Four bars pull out of a table's ends, two to a loose leaf. One design serves all four: 400 a year, indoors, moved by hand. Lengths are from the table's middle, depths from the closed top's underside.

- Channel 43 mm wide. Runners 8 mm thick stand 6 mm out of both walls at 330 to 480, centred 16.55 deep.
- End wall 683 to 705, with a notch floor 32.3 deep.
- Middle block to 65; its 18 mm wide rib may be straddled, and its body lies 34 deep.
- Home, the outer end is at 815. Stroke 400, ended by an 80 × 40 mm block fixed underneath, against the end wall.
- Extended: 150 N at 1035; an 18 mm stud, 8 long, enters from above at 1035.5; a tapered 6 mm pin enters 11.5 mm from one side at 620, 16.3 deep.
- Leaf hooks reach 5 mm into the side, 12.2 to 19 below the bar's top.
- An 8 × 25 × 530 mm steel flat stiffens it.

Straight-grained walnut, 42 × 32 mm, leaves 0.5 mm each side in the channel and lies 0.3 mm under the closed top. It is routed, oiled and waxed.

Length is what keeps the leaf up. A 60 mm deep fork, 20 mm wide, straddles the rib, so the bar can be 810 mm long and keep 300 mm inside. The inner end then pushes up with 150 × 330 / 300 = 165 N.

Grooves 8.5 × 6 mm in both sides take the runners, and the leaf hooks too. The steel flat goes into a slot from below, 75 to 605 mm from the inner end, so it spans the end wall when extended. It stops short of the stud's socket, which is longer across the bar to forgive the leaf's width.

Pin sockets on both sides let one bar fit left or right. They sit 1 mm inward of the pin, whose taper forces the bar out against its stop. The stop's two screws pass diagonally either side of the steel.

CAD program (OpenSCAD, mm):

```openscad
// Slide: x runs outward from its inner end (405 from the table's middle when extended), z upward from half its height (16.3 deep).

$fn = 96;

LID_L = 1630;
LEAF_L = 440;
FIT = 0.2;
PLAY = 0.5;
BOX_L = 1410;
RAIL_T = 22;
BLOCK_L = 130;
WELL_L = BOX_L - 2 * RAIL_T;
SLIDE_L = 810;
SLIDE_W = 42;
SLIDE_H = 32;
STROKE = 400;
GROOVE_DEPTH = 6;
FORK_L = 60;
FORK_W = 20;
CORE_X = 340;
CORE_L = 530;
CORE_T = 8;
CORE_DEPTH = 26;
RUNNER_T = 8;
STOP_L = 80;
STOP_SCREWS = [[-12, -9.5], [12, 9.5]];
GROOVE_W = RUNNER_T + PLAY;
SLIDE_X = BLOCK_L / 2 - FORK_L + STROKE;
STOP_X = (WELL_L - STOP_L) / 2 - SLIDE_X;
LAID_X = (LID_L + LEAF_L) / 2 + PLAY;
LATCH_X = 620;
NOSE_D = 6;
KEEP_D = 8;
KEEP_L = 7;
STUD_D = 18;
STUD_H = 8;
STUD_SLOT = 23;
SCREW_D = 4;
CLEARANCE = 4.5;
keep = LATCH_X - SLIDE_X - (KEEP_D - NOSE_D) / 2;
eps = 0.01;

// Slot along x, centred, with its overall length and width.
module slot(length, width) {
    hull()
        for (side = [-1, 1])
            translate([side * (length - width) / 2, 0])
                circle(d = width);
}

module grooves() {
    for (side = [-1, 1])
        translate([SLIDE_L / 2, side * SLIDE_W / 2, 0])
            cube([SLIDE_L + 2 * eps, 2 * GROOVE_DEPTH, GROOVE_W], center = true);
}

module fork() {
    linear_extrude(2 * SLIDE_H, center = true)
        slot(2 * FORK_L, FORK_W);
}

module core() {
    translate([CORE_X, 0, -SLIDE_H / 2 - eps])
        linear_extrude(CORE_DEPTH + eps)
            slot(CORE_L + CORE_T + FIT, CORE_T + FIT);
}

module stud() {
    translate([LAID_X - SLIDE_X, 0, SLIDE_H / 2 - STUD_H - 1])
        linear_extrude(STUD_H + 1 + eps)
            rotate(90)
                slot(STUD_SLOT, STUD_D + 2 * FIT);
}

module keep_hole() {
    translate([keep, -SLIDE_W / 2 - eps, 0])
        rotate([-90, 0, 0])
            cylinder(h = GROOVE_DEPTH + KEEP_L + eps, d = KEEP_D);
}

// Countersunk at 90 degrees from the top face.
module screw_hole() {
    cylinder(h = SLIDE_H + 2 * eps, d = CLEARANCE, center = true);
    translate([0, 0, SLIDE_H / 2 - SCREW_D])
        cylinder(h = SCREW_D + eps, r1 = 0, r2 = SCREW_D + eps);
}

difference() {
    translate([0, -SLIDE_W / 2, -SLIDE_H / 2])
        cube([SLIDE_L, SLIDE_W, SLIDE_H]);
    grooves();
    fork();
    core();
    stud();
    keep_hole();
    mirror([0, 1, 0])
        keep_hole();
    for (p = STOP_SCREWS)
        translate([STOP_X + p[0], p[1], 0])
            screw_hole();
}
```
